The magnets of a servo rotor are wrapped in a glass bandage. At each end of the rotor its loose edge needs a cover that keeps it from lifting or fraying at up to 5,000 rpm.

What is there, measured outward from the core's end face:
- an aluminium end plate with a rim 12 mm high and 108 mm inside, its outer corner broken by 1.5 mm at 45°;
- the bandage's edge, lying on that rim from 3.5 to 9 mm, 115.0 mm across;
- over the magnets, the bandage at 116.6 mm across.

The rotor goes into a stator bore of 118 mm, so the cover must not be the widest place. It sits close to the magnets and must not carry their field. Adhesive may be used. Two to a motor, 12,000 a year.

A thin cup pushed over the end does the job: its wall covers the bandage's edge and its floor stops against the end plate. Drawn from 304 sheet it is practically non-magnetic and strong at little thickness.

The wall is 0.61 mm. Inside, the cup measures 115.06 mm, which leaves 0.03 mm all round for adhesive. Outside it is 116.3 mm, just under the bandage over the magnets, so it is never the first thing to touch the bore.

It is 9.1 mm deep and reaches from the plate's end back to 3.5 mm from the core, over all of the edge. That is shallow for its width, so a single draw is enough. The inner bend of 1.5 mm suits the plate's broken corner. A 108 mm hole, pierced afterwards, matches the rim and leaves the plate's inside open.

Its own spin stress is small: 8,000 × (0.058 × 524)² = 7 N/mm² at 5,000 rpm.

CAD program (build123d, mm):

```python
"""Bandage ring. A shallow drawn cup, pierced; z = 0 is the outside of its floor."""

from build123d import *

MAGNET_T = 3
CORE_D = 110
GLUE = 0.03
MAGNET_R = CORE_D / 2 + MAGNET_T
BANDAGE_T, BANDAGE_DROP = 0.3, 0.8
END_PLATE_HEIGHT = 12
RING_T, RING_START, RING_BEND, RING_HOLE = 0.61, 3.5, 1.5, 108


def outline(*points, plane=Plane.XY):
    """A polygon; a point's third number rounds that corner."""
    corners = [p[:2] for p in points]
    if sum(a[0] * b[1] - b[0] * a[1] for a, b in zip(corners, corners[1:] + corners[:1])) < 0:
        corners.reverse()
    with BuildSketch(plane) as sketch:
        Polygon(*corners, align=None)
        for x, y, radius in (p for p in points if len(p) == 3):
            fillet(sketch.vertices().sort_by_distance((x, y))[0], radius)
    return sketch.sketch


def section(*points):
    """Half a section (r, z) to revolve about z."""
    return outline(*points, plane=Plane.XZ)


RING_R = MAGNET_R - BANDAGE_DROP + BANDAGE_T + GLUE

depth = END_PLATE_HEIGHT + RING_T - RING_START
with BuildPart() as ring:
    revolve(section((RING_HOLE / 2, 0), (RING_R + RING_T, 0, RING_BEND + RING_T), (RING_R + RING_T, depth), (RING_R, depth), (RING_R, RING_T, RING_BEND), (RING_HOLE / 2, RING_T)), Axis.Z)

result = ring.part
```
